- Houses the camera and radio at the top of a hospital robot. Positions are from the middle of its front face, seen from ahead.
- A steel bracket plate, 1.9 mm thick, lies against the front. It covers the full width, from the bottom edge to 9 mm down at the sides and 17 mm up at the middle, where a 20 mm round notch about the connector cuts off its peak. Two M4 screws come through it at 53 mm either side, 23 mm down.
- Camera board: 30 mm square, holes on a 24 mm square, centred 20 mm right and 13 mm down. Its 16 mm lens reaches 15 mm ahead of the board and must pass the bracket.
- An M12 cable connector enters at the centre, 22 mm up.
- A 2.4 GHz radio, 36 × 22 × 4 mm, must work from inside.
- A rear lid is screwed on at 52 mm either side, 8 mm up.
- A 100 N knock at the top edge. 20 a year.

The radio rules out a metal box, and twenty a year rules out a mould, so the shell is printed in PA12. It is 120 × 66 mm, 38 mm deep and open at the rear, with 2.5 mm walls.

Plastic alone does not free the radio: on the front wall it would lie 2.5 mm behind the steel bracket, which would detune and screen its aerial. It is stuck inside the lid instead, 22 mm left and 15 mm up, where it stands 34 mm behind the steel and mostly above it. The lid's designer is asked to keep 36 × 22 mm of its inner face flat and free there, and the radio needs a lead long enough to lay the lid aside.

Camera, bracket and lid all screw to features grown from the front wall. Four posts, 6 mm high, hold the camera board so that its lens stands about 4.6 mm proud of the bracket. Two full-depth posts take the lid's screws in 2.3 mm pilot holes.

The bracket screws carry the knock. The front's edge is rounded by 1.5 mm, so the shell tips on a line 8.5 mm below them: 100 N × 64.5/8.5 mm = 759 N, or 380 N each. Plastic threads would wear there, so 10.8 mm bosses have 5.6 mm holes, 8 mm deep, for melted-in metal inserts. Their pull-out is to be tested. The usual M4 insert wants a 5.6 mm hole, which leaves 2.6 mm of plastic round it; a 5 mm hole would be 0.6 mm too small, and the insert could split the boss.

A shallow groove runs round the front and sides near the top. It leaves 1.7 mm of wall.

CAD program (CadQuery, mm):

```python
"""Head shell. Its origin is the middle of its front face: x runs to the left seen from ahead, y up and z rearward.
Heights of four digits are above the floor; HEAD_Z is that of the origin."""

import cadquery as cq

SIDES = (-1, 1)
HEAD_W, HEAD_H, HEAD_Z, HEAD_R = 120, 66, 1137, 7
HEAD_SEAM_Z, HEAD_SEAM = 1158, (1.2, 0.8)  # the line under the head's top: width, depth
HEAD_DEPTH = 38
HEAD_WALL = 2.5
HEAD_SCREW = (53, 1114)
LENS = (20, 1124)
LENS_D = 16
HEAD_PLUG_Z = 1159
HEAD_LID_SCREW, CAMERA_HOLES, CAMERA_POST = (52, 1145), 24, 6
ON_BASE = (True, True, False)


def on_head(x, z):
    return (-x, z - HEAD_Z)


def rounded(width, length, radius, height):
    return cq.Workplane("XY").box(width, length, height, centered=ON_BASE).edges("|Z").fillet(radius)


HEAD_SCREWS = [on_head(s * HEAD_SCREW[0], HEAD_SCREW[1]) for s in SIDES]
HEAD_LID_SCREWS = [on_head(s * HEAD_LID_SCREW[0], HEAD_LID_SCREW[1]) for s in SIDES]

front = cq.Workplane("XY")
rear = cq.Workplane("XY", origin=(0, 0, HEAD_DEPTH))
camera = cq.Workplane("XY", origin=(*on_head(*LENS), HEAD_WALL))

inner = (HEAD_W - 2 * HEAD_WALL, HEAD_H - 2 * HEAD_WALL, HEAD_R - HEAD_WALL)
shell = (
    rounded(HEAD_W, HEAD_H, HEAD_R, HEAD_DEPTH)
    .faces("<Z").edges().fillet(1.5)
    .cut(rounded(*inner, HEAD_DEPTH).translate((0, 0, HEAD_WALL)))
)
shell = (
    shell
    .union(front.pushPoints(HEAD_SCREWS).circle(5.4).extrude(10))  # bosses
    .union(front.pushPoints(HEAD_LID_SCREWS).circle(4).extrude(HEAD_DEPTH))
    .union(camera.rarray(CAMERA_HOLES, CAMERA_HOLES, 2, 2).circle(2.8).extrude(CAMERA_POST))
)

# the seam runs along the front and both sides, and stops short of the socket
seam_core = (
    cq.Workplane("XY")
    .box(HEAD_W - 2 * HEAD_SEAM[1], HEAD_SEAM[0], 2 * HEAD_DEPTH, centered=ON_BASE)
    .edges("|Y").fillet(1.5)
    .translate((0, 0, HEAD_SEAM[1]))
)
seam = (
    cq.Workplane("XY")
    .box(HEAD_W, HEAD_SEAM[0], HEAD_DEPTH, centered=ON_BASE)
    .cut(seam_core)
    .cut(cq.Workplane("XY").box(22, HEAD_SEAM[0], HEAD_DEPTH))
    .translate((0, HEAD_SEAM_Z - HEAD_Z, 0))
)

shell = (
    shell
    .cut(seam)
    .cut(front.pushPoints(HEAD_SCREWS).circle(5.6 / 2).extrude(8))  # for melted-in M4 inserts
    .cut(rear.pushPoints(HEAD_LID_SCREWS).circle(2.3 / 2).extrude(-10))
    .cut(camera.rarray(CAMERA_HOLES, CAMERA_HOLES, 2, 2).circle(1.7 / 2).extrude(CAMERA_POST))
    .cut(front.pushPoints([on_head(*LENS)]).circle((LENS_D + 0.6) / 2).extrude(HEAD_WALL))
    .cut(front.pushPoints([on_head(0, HEAD_PLUG_Z)]).circle(12.4 / 2).extrude(HEAD_WALL))
)

result = shell
```
